The upper frame of a serving robot stands on four legs of 25 mm square steel tube, bolted to a flat steel deck. This part joins one leg to the deck.

From the leg's centre line:
- The leg is welded on top, square to the deck.
- Two M6 threads in the deck lie 23 mm ahead and 23 mm behind. Their cap screws, with 10 mm heads, go in from above.
- At two of the four places an 8 mm dowel stands 10 mm out of the deck, right under the leg. It locates the frame, and the welding jig has the same pins.
- At the rear two, the battery's front face must be stopped 32 mm behind the centre.
- Load: 250 N down or 150 N up.
- The closed tube must be able to vent during welding and coating.

Needed: 2,400 a year, all alike.

All four places can share one flat plate, laser-cut from mild steel, tumbled, welded to its leg and coated with the frame.

The length of 64 mm comes from the battery: half of it is the 32 mm at which the battery must stop. The width of 38 mm leaves 6.5 mm beside the tube for the weld. The screws' heads end 5.5 mm short of the tube.

An 8.4 mm hole in the middle does three jobs: it drops over the deck's dowel, fits the jig's pin and vents the tube. The two screw holes are 6.6 mm.

Strength does not set the thickness. With 75 N at each screw, 10.5 mm from the tube, the plate sees about 3.5 MPa. It is 6 mm thick so that the weld does not pull it out of flat. The corners are rounded to 5 mm.

CAD program (CadQuery, mm):

```python
"""Foot."""

import cadquery as cq

FOOT, FOOT_PITCH, DOWEL, DOWEL_PLAY = (64, 38, 6), 46, (8, 16), 0.4
CLEAR = {3: 3.4, 4: 4.5, 5: 5.5, 6: 6.6, 8: 9, 10: 11}
SIDES = (1, -1)

foot = (
    cq.Workplane("XY")
    .box(*FOOT, centered=(True, True, False))
    .edges("|Z")
    .fillet(5)
    .faces(">Z")
    .workplane(origin=(0, 0, FOOT[2]))
    .hole(DOWEL[0] + DOWEL_PLAY)  # vents the leg's tube, and goes over a pin of welding jig and deck
    .pushPoints([(s * FOOT_PITCH / 2, 0) for s in SIDES])
    .hole(CLEAR[6])
)

result = foot
```
